This lid covers the dust bin in the top of a robot vacuum. Datum: x from the middle, y rearward from the hinge axis, z from the deck's surface.

- It fills an opening in a 2.5 mm panel on the deck: x ±75.3, y -4.8 to 100.3, rear corners 3.3, less a circle of radius 37.7 about (0, 127.5).
- Below its top 0.8, the panel's front edge slopes away to y -6 at the deck, which leaves room for the lid's front edge to swing down.
- Beside the lid's right edge (+x), from y 58 to 83, panel and deck are hollowed to 10 below the deck's surface, so that a fingertip gets under the lid.
- The hinge axis is at z -1.6. Two steel pins, 3 x 16, stand 8 mm out into deck seats that begin at x ±75.
- A 6 x 1.5 magnet in the deck at (62, 94.5) attracts a like one in the lid.
- Room below the deck: 6.8 from y -6 up to y 4.5, 4.3 up to y 30, 0.4 beyond.
- It opens past upright and rests on the panel's front edge, while a hand may push 5 N at its far edge.
- Under a 300 N foot, the bin below catches it after 4.3 mm at most. The deck supports it from y 88.
- Glossy, visible; 50,000 a year.

The open stop decides the hinge. The panel's edge meets the lid's face only 4.8 mm from the axis, measured along the lid, so 5 N at 100 mm becomes about 100 N there and on the pins. Each pin is therefore pressed 8 mm deep into a knuckle with 1.5 mm of wall round it. The knuckle stands between two 1.2 mm ribs that run 30 mm back into the plate, and a third rib joins the two knuckles.

The plate is 2.5 mm thick, flush with the panel, with a 0.3 mm seam. Its front top edge is chamfered by 0.7. Sagging 4.3 mm over the 88 mm span bends it to 6 x 2,300 x 2.5 x 4.3 / 88² = 19 MPa, which ABS bears. The magnet sits in a blind pocket from below, so the top stays plain.

I mould it in ABS, which takes a gloss from a polished cavity. A side pin in the mould cores each knuckle.

The glossy top limits what may stand under it: above some 60% of the plate's 2.5 mm, a rib shows as a sink mark. Ribs of 1.8 and 1.6 mm would be 72% and 64%, so all the ribs are 1.2 mm, or 48%, where they meet the plate. A knuckle with a round bore would be worse: 6 mm wide at the plate and solid in the corners above its pin. The upper half of the side pin that cores each knuckle is therefore square, as wide and as high as the round it replaces, so that only two 1.5 mm walls, 60% of the plate, and a 1.2 mm end run up to the plate. With parallel faces, the side ribs, up to 4.5 mm deep, and the knuckles' ends would drag in the mould, so they narrow away from the plate by 0.6° on each face.

The part in CadQuery (millimetres):

```python
"""Lid. Each steel pin stands in a knuckle between two ribs, and a third rib joins the knuckles. Past the upright, the lid leans on the trim panel's edge. Two magnets hold it shut.
In this program the hinge axis is at y = -24 and the deck's surface at z = 72; the brief counts y and z from these."""

import cadquery as cq

RIB_DRAFT = 0.6
WALL = 2.5
RIB = 1.2  # where it meets the plate; a thicker one would show on the glossy top
PIN_TIGHT = 0.02
DECK_Z = 72
WELL_X = 75
HINGE_Y = -24
HINGE_Z = 70.4
HINGE_D = 3
HINGE_L = 16
HINGE_GAP = 4.8
LID_REAR, LID_BAY_R, LID_SEAM, MAGNET, MAGNET_AT = 76, 38, 0.3, (6, 1.5), (62, 70.5)
FAN_Y = 103.5


def hinge_profile(r, top, x=0):
    """Round below and square above, around the hinge axis."""
    return (
        cq.Workplane("YZ", origin=(x, HINGE_Y, HINGE_Z))
        .moveTo(-r, top - HINGE_Z)
        .lineTo(-r, 0)
        .threePointArc((0, -r), (r, 0))
        .lineTo(r, top - HINGE_Z)
        .close()
    )


def under_plate(profile, x0, x1):
    """A profile in (y, z) from x0 to x1, whose two ends narrow away from the plate."""
    block = (
        cq.Workplane("XY", origin=((x0 + x1) / 2, HINGE_Y + 15, DECK_Z))
        .rect(x1 - x0, 50)
        .extrude(-6, taper=RIB_DRAFT)
    )
    return block.intersect(profile)


# Plate
front = HINGE_Y - HINGE_GAP + LID_SEAM
outline = cq.Sketch().rect(2 * WELL_X, LID_REAR - front).vertices(">Y").fillet(3)
bay = cq.Workplane("XY", origin=(0, FAN_Y, DECK_Z)).circle(LID_BAY_R).extrude(WALL, taper=-2)
magnet = (
    cq.Workplane("XY", origin=(*MAGNET_AT, DECK_Z))
    .circle((MAGNET[0] + 0.1) / 2)
    .extrude(MAGNET[1] + 0.1)
)
lid = (
    cq.Workplane("XY", origin=(0, (front + LID_REAR) / 2, DECK_Z))
    .placeSketch(outline)
    .extrude(WALL, taper=2)
    .cut(bay)
    .faces(">Z")
    .edges("<Y")
    .chamfer(0.7)
    .cut(magnet)
)

# Rib between the knuckles
radius, inner = HINGE_D / 2 + 1.5, WELL_X - HINGE_L / 2 - 1.2
long_rib = (
    cq.Workplane("XY", origin=(0, HINGE_Y, DECK_Z))
    .rect(2 * (inner + 0.5), RIB)
    .extrude(HINGE_Z - radius + 0.3 - DECK_Z, taper=RIB_DRAFT)
)

# Knuckle with its two ribs and the pin's bore
knuckle = hinge_profile(radius, DECK_Z).extrude(WELL_X + 1)
rib = (
    cq.Workplane("YZ")
    .polyline([
        (HINGE_Y, DECK_Z),
        (HINGE_Y, HINGE_Z - radius + 0.1),
        (HINGE_Y + 30, DECK_Z - 0.5),
        (HINGE_Y + 30, DECK_Z),
    ])
    .close()
    .extrude(WELL_X + 1)
)
# Round below and square above, which leaves no thick corners under the plate.
d = HINGE_D - PIN_TIGHT
bore = hinge_profile(d / 2, HINGE_Z + d / 2, WELL_X - HINGE_L / 2).extrude(HINGE_L / 2 + 1)

hinge = under_plate(knuckle, inner, WELL_X)
for x in (inner, WELL_X - RIB):
    hinge = hinge.union(under_plate(rib, x, x + RIB))
hinge = hinge.cut(bore)

result = lid.union(long_rib).union(hinge).union(hinge.mirror("YZ"))
```
